Users turn a sample valve by hand between two positions 30° apart, and must see from across the bench which one it is in. Design the knob.

The datum is the valve's axis at the face of the front panel, which is painted black. The shaft is 6 mm across and ends 7 mm above the face; from 2 mm upward it has two flats, 5 mm apart. Two M3 button heads, 5.7 across and 1.65 high, hold the valve at 12 mm from the axis and must be cleared as the knob turns. The window in the surrounding cover is 56 mm wide and ends 20 mm above the axis. A needle port sits 57 mm below and must stay easy to reach.

Turning takes 0.5 N·m, with wet gloves at times; expect a 20 N pull as well. The knob is wiped with ethanol. It has to come off for valve service. 40 are needed yearly.

With 0.5 N·m to turn, a plain round knob slips in a wet glove. A wing 32 mm long and 9 high lets finger and thumb push instead: with their pads centred some 5 mm in from its ends, 22 mm apart, each needs about 0.5/0.022 = 23 N.

The wing also shows the position. It narrows to 6 mm at its tip, while its tail is 8 mm wide and bevelled, so the ends can't be confused. A shallow dip across its middle marks the finger's place. But wing, disc and panel are all black, so shape alone doesn't show the position reliably from across the bench. The wing's top therefore has a groove 3 mm wide, 0.3 deep and 10 long between dip and tip, filled with white epoxy paint after anodising. From 2 m away the line's width spans 5 minutes of arc, where a good eye resolves about 1, and the 30° turn carries its outer end, 15 mm from the axis, some 8 mm.

The disc under it is 38 mm across, 1 mm inside the window's top edge, and 8 thick. It runs 0.5 mm off the panel. A recess 33 across in its underside reaches 2 mm above the panel and passes over the screw heads.

Two M3 set screws from opposite sides press on the shaft's flats, so torque doesn't rest on friction round a plain shaft; a pull is held by the screws' grip. Their holes are opened to 3.4 outside, and only the inner part is threaded. With the cover on, the window's top edge keeps a key from the upper screw, but slackening the lower one frees the knob. The flats are alike, so it also goes on half a turn round: note which way the tip points before drawing it off.

It is milled from 6061, whose threads stand repeated removal, and anodised black.

The part in OpenSCAD (millimetres):

```openscad
// Injector knob.

$fn = 192;

GAP = 0.5;  // between knob and panel; also the chamfer round the disc
KNOB_D = 38;
KNOB_H = 8;
WING_L = 32;
WING_W = [8, 11, 6];  // the wing's width at tail, middle and tip; its tail is bevelled
WING_H = 9;
WING_BEVEL = 4;
VALVE_SHAFT = 6;
VALVE_FLATS = 5;
VALVE_SHAFT_TOP = 7;
KNOB_RECESS = [33, 2];  // diameter, depth
KNOB_SCREW_Z = 5.2;
WING_SCALLOP = [7, 1.5];  // radius, depth
WING_MARK_X = 10;  // the white line's middle, from the axis
WING_MARK = [10, 3, 0.3];  // long, wide, deep
M3 = 3;
M3_CLEAR = 3.4;
SLIP = 0.1;
eps = 0.01;

top = GAP + KNOB_H;
wing_top = top + WING_H;
tail = WING_W[0] / 2;
middle = WING_W[1] / 2;
tip = WING_W[2] / 2;

function unit(v) = v / norm(v);

// The arc that rounds corner p, between its neighbours a and b.
function corner_arc(a, p, b, r, steps = 24) =
    let (
        u = unit(a - p),
        v = unit(b - p),
        half = acos(u * v) / 2,
        centre = p + unit(u + v) * r / sin(half),
        from = p + u * r / tan(half) - centre,
        start = atan2(from[1], from[0]),
        sweep = 180 - 2 * half
    )
    [for (i = [0 : steps])
        centre + r * [cos(start + sweep * i / steps), sin(start + sweep * i / steps)]];

// A convex, anticlockwise polygon whose corners are [x, y, radius].
module outline(corners) {
    n = len(corners);
    function xy(i) = [corners[i % n][0], corners[i % n][1]];
    polygon([for (i = [0 : n - 1])
        each corner_arc(xy(i + n - 1), xy(i), xy(i + 1), corners[i][2])]);
}

module disc() {
    translate([0, 0, GAP])
        rotate_extrude()
            polygon([
                [0, 0],
                [KNOB_D / 2, 0],
                [KNOB_D / 2, KNOB_H - GAP],
                [KNOB_D / 2 - GAP, KNOB_H],
                [0, KNOB_H]
            ]);
}

module wing() {
    difference() {
        translate([0, 0, top - eps])
            linear_extrude(WING_H + eps)
                outline([
                    [-WING_L / 2, -tail, 1],
                    [0, -middle, 10],
                    [WING_L / 2, -tip, 1],
                    [WING_L / 2, tip, 1],
                    [0, middle, 10],
                    [-WING_L / 2, tail, 1]
                ]);

        // scallop
        translate([0, 0, wing_top + WING_SCALLOP[0] - WING_SCALLOP[1]])
            rotate([90, 0, 0])
                cylinder(r = WING_SCALLOP[0], h = 2 * WING_W[1], center = true);

        // tail bevel
        rotate([90, 0, 0])
            linear_extrude(2 * middle, center = true)
                polygon([
                    [-WING_L / 2 - eps, wing_top - WING_BEVEL - eps],
                    [WING_BEVEL - WING_L / 2 + eps, wing_top + eps],
                    [-WING_L / 2 - eps, wing_top + eps]
                ]);

        // filled with white epoxy paint after anodising
        translate([WING_MARK_X, 0, wing_top - WING_MARK[2]])
            linear_extrude(WING_MARK[2] + eps)
                hull()
                    for (side = [-1, 1])
                        translate([side * (WING_MARK[0] - WING_MARK[1]) / 2, 0])
                            circle(d = WING_MARK[1]);
    }
}

difference() {
    union() {
        disc();
        wing();
    }

    // over the valve's screws
    cylinder(d = KNOB_RECESS[0], h = KNOB_RECESS[1]);

    cylinder(d = VALVE_SHAFT + SLIP, h = VALVE_SHAFT_TOP);

    // two M3 set screws on the shaft's flats
    for (side = [-1, 1]) {
        translate([0, side * (KNOB_D / 2 + eps), KNOB_SCREW_Z])
            rotate([side * 90, 0, 0])
                cylinder(d = M3_CLEAR, h = KNOB_D / 2 - VALVE_FLATS / 2 - 8 + eps);
        translate([0, 0, KNOB_SCREW_Z])
            rotate([-side * 90, 0, 0])
                cylinder(d = M3, h = KNOB_D / 2);
    }
}
```
